Needed: the axle that takes a drill's torque to a chain sprocket and a wheel. Datum: inner face of the bearing plate, positive outward.

- Coupling block from -5.9 to -0.9, with a window 6.1 x 14.4 (corners 1.6) that must drive the axle and let it stand 0.8 off line. The coupling's floor is at -6.4.
- Sintered bushes, 12 bore: 1.2 to 13.2 and 24.9 to 36.9.
- Sprocket, 12 bore: 3 mm spring pin at 21.35, chain at 17.5.
- Hub, 12 bore: 4 mm spring pin at 41.2.
- Wheel web, 12.1 bore: 45.2 to 54.7. The axle centres it.

A stall gives 8.5 N m and a chain pull of 693 N. The wheel, centred at 50, may carry 107 N. Speed is 750 rpm. Two a year.

All bores are 12 mm, so this is a plain shaft of C45, turned to 11.97 for running clearance in the bushes. Both pin holes are drilled across it in one direction.

The inner end is milled to a dog 6 mm thick and 5.3 long. Its rounded ends, left from the shaft, clear the window's corners by 0.8 mm, which is the offset asked for. It is also the weakest section: 8.5 N m twists it to about 90 MPa, which C45 bears easily. The chain's pull between the bushes bends the shaft with 4 N m, or 24 MPa.

The length is 57.9 mm. The dog stops 0.7 mm short of the coupling's floor, and the outer end reaches 7 mm into the wheel's web to centre it, without standing out. Chamfers of 0.5 mm lead each end in.

The model, in FreeCAD:

```python
"""Driven axle. z counts outward from the robot's middle plane; the brief's datum, the bearing plate's inner face, lies at z = 69.8."""

import FreeCAD as App
import Part
from FreeCAD import Vector

THICK = 12.7
LEAD_IN = 0.5
BOX_W = 165
SIDE_Y = BOX_W / 2
AXLE_D, AXLE_PLAY, AXLE_END = 12, 0.03, 122
SPROCKET_L = 11
SPROCKET_Y = SIDE_Y + (THICK - SPROCKET_L) / 2
SPROCKET_PIN_AT = 7.8
SPROCKET_PIN_D = 3
HUB_Y = 107
HUB_T = 8
HUB_PIN_D = 4
AXLE_PINS = [(SPROCKET_Y + SPROCKET_PIN_AT, SPROCKET_PIN_D), (HUB_Y + HUB_T / 2, HUB_PIN_D)]
JAW_FLOOR = 63.4
SLIDER_T = 5
SLIDER_END_PLAY = 0.5
SLIDER_Y = JAW_FLOOR + SLIDER_END_PLAY
DOG_W, DOG_L = 6, 5.3
DOG_START = SLIDER_Y + SLIDER_T + SLIDER_END_PLAY - DOG_L


def cross_hole(at, d):
    return Part.makeCylinder(d / 2, 2 * AXLE_D, Vector(0, -AXLE_D, at), Vector(0, 1, 0))


def axle_shaft(start):
    """f7 shaft for the sintered bushes, with the holes for the sprocket's and the hub's pins."""
    shaft = Part.makeCylinder((AXLE_D - AXLE_PLAY) / 2, AXLE_END - start, Vector(0, 0, start))
    shaft = shaft.makeChamfer(LEAD_IN, [e for e in shaft.Edges if isinstance(e.Curve, Part.Circle)])
    for at, d in AXLE_PINS:
        shaft = shaft.cut(cross_hole(at, d))
    return shaft


# flats of the dog, with their lead-in
points = [(DOG_W / 2 - LEAD_IN, DOG_START), (DOG_W / 2, DOG_START + LEAD_IN), (DOG_W / 2, DOG_START + DOG_L),
          (AXLE_D, DOG_START + DOG_L), (AXLE_D, DOG_START)]
profile = Part.makePolygon([Vector(x, -AXLE_D, z) for x, z in points + points[:1]])
flat = Part.Face(profile).extrude(Vector(0, 2 * AXLE_D, 0))

axle = axle_shaft(DOG_START)
axle = axle.cut(flat).cut(flat.mirror(Vector(0, 0, 0), Vector(1, 0, 0)))

result = axle
Part.show(result)
```
